Two small servomotors in a robot's forearm each drive a toothed belt and need a mounting plate that lets the belt be tensioned. That is 50 plates a year.

Datum: the motor's axis, with x along the belt. The motor has a 28 mm square flange, a 20 mm pilot 2 mm high, and four M3 threads on a 33 mm circle at 45°. It hangs through an opening in the forearm, 37 mm long in x and 31 mm wide. Beside the opening the seat has two M3 threads at (0, ±21.5). The motor must shift at least 1.5 mm either way along x.

On the far side of the plate a pulley turns 0.5 mm off its face and the belt runs 1.8 mm off it, across the motor's screws. Belt pull is up to 50 N. Dry and enclosed.

With a belt 1.8 mm off the face, the motor's screws must lie flush. The M3 countersinks are 1.7 mm deep, so a 3 mm plate keeps 1.3 mm of metal under them. In steel that is enough, and a steel face also stands up to screws being loosened and tightened on its slots.

The plate is 32 x 54 mm with 3 mm corners. Its long way spans the opening and gives 11.5 mm of seat on each side. A 20.3 mm hole takes the motor's pilot. Two slots, 3.4 mm wide, let the motor slide 2 mm either way. Two M3 screws hold it there by friction, roughly 300 N against a pull of 50.

Everything but the countersinks is cut by the laser. The plate is tumbled and zinc plated.

The model, in CadQuery:

```python
"""Small motor plate."""

import cadquery as cq

CLEARANCE = {3: 3.4, 4: 4.5, 5: 5.5, 6: 6.6, 8: 9}
SUNK_HEAD = 2.24
MOTOR_30 = {"pilot": 20, "pcd": 33, "m": 3, "plate": 3}
PLATE_SLOT = 4
SMALL_PLATE, SMALL_PLATE_SLOTS = (32, 54), [(0, -21.5), (0, 21.5)]


def motor_plate(motor, size, spots):
    m = motor["m"]
    wide = CLEARANCE[m]
    return (
        cq.Workplane("XY")
        .box(*size, motor["plate"], centered=(True, True, False))
        .edges("|Z")
        .fillet(3)
        .faces(">Z")
        .workplane(origin=(0, 0, 0))
        .hole(motor["pilot"] + 0.3)
        .polarArray(motor["pcd"] / 2, 45, 360, 4)
        .cskHole(wide, SUNK_HEAD * m, 90)
        .pushPoints(spots)
        .slot2D(PLATE_SLOT + wide, wide)
        .cutThruAll()
    )


result = motor_plate(MOTOR_30, SMALL_PLATE, SMALL_PLATE_SLOTS)
```
